- Keeps a switch's toggle spring straight and carries its force to a pivot pin. Two identical guides work as a pair, facing opposite ways: 6,000 a year.
- Pins: 6 mm in diameter, one for each guide. Their centres are 79.8 mm apart at ON and OFF and 70 mm at dead centre. Each guide turns on its own pin and must stay in line with the other pin.
- Thickness: both guides together share 3.4 mm on each pin.
- Spring: 20 mm outside, 14 mm inside, 3 mm wire. It is 53.8 mm long at ON and OFF, pressing with 157 N, and 44 mm at dead centre, with 384 N. Its ends stay 13 mm from the pins.
- Before assembly the spring must be held compressed at 53.8 mm, as one unit with both guides.
- Lightly greased, indoors.

Two flat plates lying face to face can slide past each other inside the spring, so each guide is just a profile, laser cut from 1.5 mm S355 and zinc plated. Together they take 3 mm of the 3.4 mm on the pins.

The tongue is 13.4 mm wide. With both plates in the bore, their corners lie within 6.9 mm of the centre, just inside the spring's 7 mm, so the spring cannot bow.

The head is 22 mm wide and makes two shoulders 13 mm from the pin's hole, where the spring sits. At 384 N the pin bears on the hole with 384 / (6 × 1.5) = 43 MPa.

The tongue ends in a fork, 6.8 mm wide, astride the other guide's pin. Its tips reach the pin's far side at ON and OFF, and its root stays 1.4 mm clear at dead centre.

A 3.1 mm hole lies halfway between the pins. At 53.8 mm of spring the two holes line up, and a 3 mm pin through them cages the spring for fitting.

The model, in build123d:

```python
"""Spring guide. Two lie face to face in the spring, the fork of each astride the pin of the other."""

from math import cos, radians, sin
from build123d import *

SHEET = 1.5
PLAY = 0.2
PIN_D = 6
PIN_HOLE = PIN_D + PLAY
PIVOT = Vector(103, -80)
TOGGLE_R = 60
ANCHOR_R = 130
SEAT = 13
DEAD_CENTRE = 4
LEVER_SWING = 50
SPRING_D = 20


def polar(radius, angle):
    return Vector(radius * cos(radians(angle)), radius * sin(radians(angle)))


LEVER_OFF = DEAD_CENTRE + LEVER_SWING / 2
ANCHOR = PIVOT + polar(ANCHOR_R, DEAD_CENTRE)
TOGGLE = PIVOT + polar(TOGGLE_R, LEVER_OFF)
STRUT = ANCHOR - TOGGLE


def patch(x0, x1, y0, y1, radius=0, mode=Mode.ADD):
    """A rectangle between its edges."""
    with Locations(((x0 + x1) / 2, (y0 + y1) / 2)):
        if radius:
            RectangleRounded(x1 - x0, y1 - y0, radius, mode=mode)
        else:
            Rectangle(x1 - x0, y1 - y0, mode=mode)


def discs(points, d, mode=Mode.SUBTRACT):
    with Locations(*points):
        Circle(d / 2, mode=mode)


def slot(start, end, width, mode=Mode.SUBTRACT):
    SlotCenterPoint((Vector(start) + Vector(end)) / 2, end, width, mode=mode)


with BuildPart() as part:
    with BuildSketch():
        patch(-8, SEAT, -SPRING_D / 2 - 1, SPRING_D / 2 + 1, 1)
        patch(0, STRUT.length + 3, -6.7, 6.7, 1)
        discs([(0, 0)], PIN_HOLE)
        slot((ANCHOR_R - TOGGLE_R - 1, 0), (ANCHOR_R, 0), PIN_D + 0.8)
        discs([(STRUT.length / 2, 0)], 3.1)  # a pin through both cages the spring for fitting
    extrude(amount=SHEET)

result = part.part
```
